A toothed sector tilts the head of a welding positioner, and this part ties that sector to the head. Sixty are needed a year. From the tilt axis, y to the rear and z up, the sector bolts flat against it with three M6 screws on a 100 mm radius at -52, -15 and 22 degrees, and two 6 mm dowels on the same radius at -40 and 10 degrees.

The teeth run at 116 mm radius and take up to 1.86 kN along the pitch circle, anywhere from -60 to 30 degrees. The worm's thread comes as near as 113 mm to the axis. The head offers the edge of a sheet lip at y = 33 to 36, and top and bottom sheets with inner faces at z = ±149.5.

The load lies in the plane of the sector, so a flat plate suits it: 5 mm S235, laser-cut and welded into the head.

A strip from y = 18 to 36 runs the full 299 mm between the top and bottom sheets and along the lip, which gives the weld a long base. From it a round flank reaches back to 110 mm radius. That leaves 10 mm outside the hole centres and still passes the worm's thread by 3 mm.

The dowels take the tooth force. With the load at the end of the teeth, one dowel carries half of it, 930 N, plus 97 N m / 85 mm = 1,140 N from the twist. The two act at 45 degrees to each other and make 1,910 N. That is 68 MPa in a 6 mm pin, and some 90 MPa with the push that parts the teeth. The M6 screws thread straight into the plate. A window with 8 mm corners opens the middle and leaves a 28 mm rim under the sector.

The model, in build123d:

```python
"""Sector web. Welded to the head's left lip and between its lids; it carries the sector.

x runs to the rear and y up from the tilt axis; z = 0 is the face that the sector lies on
"""

import math
from build123d import *

LID_T = 2.5
SECTOR_HOLES_R, SECTOR_SCREWS, SECTOR_DOWELS = 100, (-52, -15, 22), (-40, 10)
WEB_T, WEB_R, WEB_FRONT, WEB_WINDOW = 5, 110, 18, (82, 48)  # window: radius, front edge
HEAD_H = 304
HEAD_STEP = 36


def polar(r, angle):
    return r * math.cos(math.radians(angle)), r * math.sin(math.radians(angle))


SECTOR_SCREWS_AT, SECTOR_DOWELS_AT = [[polar(SECTOR_HOLES_R, angle) for angle in angles] for angles in (SECTOR_SCREWS, SECTOR_DOWELS)]

radius, front = WEB_WINDOW
with BuildSketch() as window:
    Circle(radius)
    with Locations((front, 0)):
        Rectangle(radius, 2 * radius, align=(Align.MIN, Align.CENTER), mode=Mode.INTERSECT)
    fillet(window.vertices().filter_by(lambda v: abs(v.Y) > 1), 8)
with BuildPart() as web:
    with BuildSketch():
        Circle(WEB_R)
        with Locations((WEB_FRONT, 0)):
            Rectangle(WEB_R, HEAD_H, align=(Align.MIN, Align.CENTER), mode=Mode.INTERSECT)
            Rectangle(HEAD_STEP - WEB_FRONT, HEAD_H - 2 * LID_T, align=(Align.MIN, Align.CENTER))
        add(window.sketch, mode=Mode.SUBTRACT)
    extrude(amount=WEB_T)
    with Locations(*SECTOR_SCREWS_AT, *SECTOR_DOWELS_AT):
        Hole(6 / 2)

result = web.part
```
